Please design the outer of two contact springs in a centrifugal speed governor. Heights are from the face of the spinning disc, radii from its axis.

Two M2.5 screws hold the spring to the disc at radius 23 mm, 6.5 mm to each side; the disc ends at 27 mm. The spring carries a silver contact rivet with a 2 mm shank, 0.16 g, at height 16 mm. The rivet's face stands 1 mm proud toward the axis and must rest at radius 13 mm, where the inner spring's contact meets it. Nothing may stand higher than 22 mm.

As speed rises to 5,600 rpm the spring must swing outward freely and return. It carries up to 1.5 A, in dry warm air with carbon dust. 600 a year.

The part must conduct, flex and survive many cycles, so it is spring-hard phosphor bronze strip, 0.3 mm thick, laser cut and bent once.

The leg stands at radius 14 mm, which puts the rivet's face at 13. It is 5 mm wide, leaving 1.45 mm beside the 2.1 mm rivet hole, and 19 mm high.

At 5,600 rpm the leg pulls with 1.2 N at half its height and the rivet with 0.8 N at 16 mm. Together that is 24 N mm, and 24 / 0.075 = 320 MPa in the strip. As the leg swings out the load grows; I estimate 460 MPa, to be tested for fatigue.

The foot is 18.4 mm wide to take both screws and begins at radius 17.5 mm. The narrow strip between leg and foot lifts off the disc and flexes too. An R2 blend on each side, where strip meets foot, avoids a sharp notch.

The part in CadQuery (millimetres):

```python
"""Outer blade."""

import cadquery as cq

CLEAR = {2.5: 2.9, 3: 3.4, 4: 4.5, 6: 6.6}
OUTER_SCREWS = [(x, y) for x in (23, -23) for y in (-6.5, 6.5)]
BLADE_T, BLADE_R, BLADE_W, BLADE_H, FOOT_W = 0.3, 0.8, 5, 19, 18.4
OUTER_LEG = 14
CONTACT_U = 16
CONTACT_HOLE = 2.1
OUTER_FOOT = (17.5, 25.4)
FOOT_BLEND = 2  # where the outer blade, which lifts off the disc, leaves its foot

outer_r = BLADE_R + BLADE_T

# The bent strip: inner radius BLADE_R
spring = (
    cq.Workplane("XZ")
    .moveTo(OUTER_LEG, BLADE_H)
    .lineTo(OUTER_LEG, outer_r)
    .tangentArcPoint((outer_r, -outer_r))
    .lineTo(OUTER_FOOT[1], 0)
    .lineTo(OUTER_FOOT[1], BLADE_T)
    .lineTo(OUTER_LEG + outer_r, BLADE_T)
    .tangentArcPoint((-BLADE_R, BLADE_R))
    .lineTo(OUTER_LEG + BLADE_T, BLADE_H)
    .close()
    .extrude(BLADE_W / 2, both=True)
)

foot = (
    cq.Workplane("XY")
    .center(sum(OUTER_FOOT) / 2, 0)
    .rect(OUTER_FOOT[1] - OUTER_FOOT[0], FOOT_W)
    .extrude(BLADE_T)
)
spring = spring.union(foot)

# The edges along which blade and foot meet in a hollow
inside_corners = cq.selectors.BoxSelector(
    (OUTER_FOOT[0] - 0.1, -BLADE_W / 2 - 0.1, -0.1),
    (OUTER_FOOT[0] + 0.1, BLADE_W / 2 + 0.1, BLADE_T + 0.1),
)
spring = spring.edges("|Z").edges(inside_corners).fillet(FOOT_BLEND)

screw_holes = (
    cq.Workplane("XY")
    .pushPoints(OUTER_SCREWS[:2])
    .circle(CLEAR[2.5] / 2)
    .extrude(1, both=True)
)
contact_hole = (
    cq.Workplane("YZ")
    .center(0, CONTACT_U)
    .circle(CONTACT_HOLE / 2)
    .extrude(30)
)

result = spring.cut(screw_holes).cut(contact_hole)
```
